The panning head of a ball launcher turns on two bearings, and this hub joins their outer rings to the head's side plates. Datum: pan axis at the lower bearing's underside, x forward, y sideways, heights up, mm.

- Bearings: 65 outside, 7 wide, at heights 0 and 14. Their outer rings must sit tight, also when warm or damp.
- Between them sits a spacer with a fin of 61.4 in diameter.
- Side plates: 2 thick, inner faces at y ±36. At height 15.5 each has 3 mm reamed locating holes at x ±17.5 and clearance holes for 2.9 mm screws at x ±26.
- A fixed gear sector stands behind the hub at heights 3.1 to 7.1; its inner edge is an arc of 73 mm diameter about the pan axis.
- Load: 22 N of weight and 3 N m of tipping moment, through both plates.
- 2,000 a year; motors nearby run warm.

The rings need a seat that keeps its size in warmth and damp, so I use glass-filled polyester. Draft would spoil a press fit, so the two seats are moulded with stock and bored to 64.92 mm, 0.08 mm under the ring.

Between them a 62 mm bore leaves a lip of about 1.5 mm for the outer rings to rest against, and it clears the spacer's fin. Outside, the hub is 70 mm in diameter. That leaves a wall of 2.3 to 2.5 mm at the seats and passes inside the fixed gear.

Everything for the side plates lies at height 15.5, above the gear, and the mould parts there. At each side two bosses reach out to y 36 with pilot holes 12 mm deep for the screws. Beside them, 2.95 mm pegs stand 1.8 mm into the reamed holes. The pegs locate the plates and the screws only clamp, so the tipping moment doesn't shift the head.

CAD program (OpenSCAD, mm):

```openscad
// Pan hub; z = 0 lies 1.5 mm below the lower bearing's underside.

$fn = 96;
eps = 0.01;

DRAFT = 1;   // degrees: on the outer wall
FINE = 0.6;  // degrees: on the middle bore and the pilot holes
PILOT = 2.1;
BOSS_D = 6;
SEAT_PRESS = 0.08;
SEAT_LEAD = 0.4;
PEG = 3;
PEG_PLAY = 0.05;
RING_D = 65;
RING_W = 7;
PAN_BEARINGS = [1.5, 15.5];
HUB_D = 70;
HUB_SCREWS = [[-26, 17], [26, 17]];
HUB_PEGS = [[-17.5, 17], [17.5, 17]];
PEG_L = 1.8;
CHEEK_Y = 36;

CIRCLIP_H = PAN_BEARINGS[1] + RING_W;

low = PAN_BEARINGS[0];
high = CIRCLIP_H;
mid = HUB_SCREWS[0][1];

// How far a drafted wall leans over that height.
function lean(height, draft = DRAFT) = height * tan(draft);

// Revolves a section of (radius, z) about z.
module turned(corners) {
    rotate_extrude($fn = 288) polygon(corners);
}

// Cylinders along y, reaching equally far to both sides.
module rounds(places, d, reach) {
    for (p = places)
        translate([p[0], 0, p[1]])
            rotate([90, 0, 0])
                cylinder(d = d, h = 2 * reach, center = true);
}

// Drafted cored holes, d across at the tip and wider toward the cheeks.
module pilots(places, d, length) {
    for (p = places, side = [-1, 1])
        translate([p[0], side * (CHEEK_Y - length), p[1]])
            rotate([-90 * side, 0, 0])
                cylinder(r1 = d / 2, r2 = d / 2 + lean(length + eps, FINE), h = length + eps);
}

// The drafted middle bore between two straight bearing seats, each with a lead-in at its mouth.
module bore() {
    seat = (RING_D - SEAT_PRESS) / 2;
    middle = (RING_D - 3) / 2;
    floor_low = low + RING_W;
    floor_high = high - RING_W;
    turned([
        [0, low - eps],
        [seat + SEAT_LEAD + eps, low - eps],
        [seat, low + SEAT_LEAD],
        [seat, floor_low],
        [middle + lean(floor_high - floor_low, FINE), floor_low],
        [middle, floor_high],
        [seat, floor_high],
        [seat, high - SEAT_LEAD],
        [seat + SEAT_LEAD + eps, high + eps],
        [0, high + eps]
    ]);
}

difference() {
    union() {
        turned([
            [0, low],
            [HUB_D / 2 - lean(mid - low), low],
            [HUB_D / 2, mid],
            [HUB_D / 2 - lean(high - mid), high],
            [0, high]
        ]);
        rounds(HUB_SCREWS, BOSS_D + 1, CHEEK_Y);
        rounds(HUB_PEGS, PEG + 2, CHEEK_Y);
        rounds(HUB_PEGS, PEG - PEG_PLAY, CHEEK_Y + PEG_L);
    }
    bore();
    pilots(HUB_SCREWS, PILOT, 12);
}
```
